A long shaft drives both ends of a gantry. At its middle, one bracket has to support the shaft and carry the motor that turns it. 150 a year. Datum: the shaft's axis.

- A crossbeam's rear face is 29 in front of the axis. Two M5 screws come through it, 14 above and 14 below the axis.
- The shaft runs in a ball bearing 22 across and 7 wide.
- Motor: 56.4 square, 1.1 kg, about 76 long; pilot 38.1 across; four 5.1 mm holes at 47.14 pitch. It hangs below the shaft and points along it.
- An endless toothed belt, 168 long, joins two 24-tooth pulleys of 3 mm pitch. It needs some way of being tightened.
- The belt pulls with up to 165 N.

The belt fixes the distance: (168 - 24 x 3) / 2 = 48 mm from shaft to motor. Putting both seats in one plate keeps the belt's 165 N inside the part, so the crossbeam's screws carry mainly the motor's weight and its torque, 165 N x 11.46 mm = 1.9 N m.

The plate is 10 mm thick. The bearing's seat is 7 mm deep and 0.01 under size, with a smaller bore behind it as a shoulder. Two M5 threads, 10 deep, enter the front edge.

To tighten the belt, the motor slides. Its M4 screws have about 0.55 mm of play each way in the motor's 5.1 mm holes, and I bore the pilot's opening to 39.3 so that it does not stop them.

The plate reaches 29 mm round the motor's axis, just past its body, and the free upper corner is rounded by 20. Milled from aluminium, with the edge threads drilled and tapped in a second clamping, it needs no tool of its own.

CAD program (CadQuery, mm):

```python
"""Motor bracket."""

import cadquery as cq

PITCH = {3: 0.5, 4: 0.7, 5: 0.8, 8: 1.25}  # ISO coarse threads
LEAD_IN = 0.5
SNUG = 0.01


def both(half):
    return (-half, half)


def middle(span):
    return sum(span) / 2


LINTEL_Y = (12, 24)
NEMA_23 = dict(side=56.4, holes=47.14, pilot=38.1, boss=1.6, shaft=8, out=21)
TENSION = 0.6
BEARING_608 = (8, 12.5, 22, 7)
SHAFT_Y = 53
MOTOR_BELT_SPAN = 48
BRACKET_T = 10
BRACKET_HALF = 22
BRACKET_SCREW_ZS = both(14)
MOTOR_BRACKET_HALF = 29

ys = (LINTEL_Y[1] - SHAFT_Y, MOTOR_BRACKET_HALF)
zs = (-MOTOR_BELT_SPAN - MOTOR_BRACKET_HALF, BRACKET_HALF)
shaft = cq.Workplane("YZ", origin=(BRACKET_T / 2, 0, 0))
motor = cq.Workplane("YZ", origin=(BRACKET_T / 2, 0, -MOTOR_BELT_SPAN))
crossbeam = cq.Workplane("XZ", origin=(0, ys[0], 0))

bracket = (
    cq.Workplane("YZ")
    .center(middle(ys), middle(zs))
    .rect(ys[1] - ys[0], zs[1] - zs[0])
    .extrude(BRACKET_T / 2, both=True)
    .edges("|X")
    .edges(">Y and >Z")
    .fillet(20)
)

# A 608 bearing's seat about the origin, open to +x, with its lead-in
bracket = (
    bracket.copyWorkplane(shaft)
    .cboreHole(BEARING_608[2] - 4, BEARING_608[2] - SNUG, BEARING_608[3])
    .faces(">X")
    .edges(cq.selectors.RadiusNthSelector(0))
    .chamfer(LEAD_IN)
)

# The threads of the screws from the crossbeam, drilled three pitches deeper
bracket = (
    bracket.copyWorkplane(crossbeam)
    .pushPoints([(0, z) for z in BRACKET_SCREW_ZS])
    .cboreHole(5 - PITCH[5], 5, 10, depth=10 + 3 * PITCH[5])
)

# The motor's pilot, with its lead-in on -x between the shaft's bore and the round corner in radius
bracket = (
    bracket.copyWorkplane(motor)
    .hole(NEMA_23["pilot"] + 2 * TENSION)
    .faces("<X")
    .edges(cq.selectors.RadiusNthSelector(1))
    .chamfer(LEAD_IN)
)

# The motor's screws
bracket = (
    bracket.copyWorkplane(motor)
    .rarray(NEMA_23["holes"], NEMA_23["holes"], 2, 2)
    .hole(4)
)

result = bracket
```
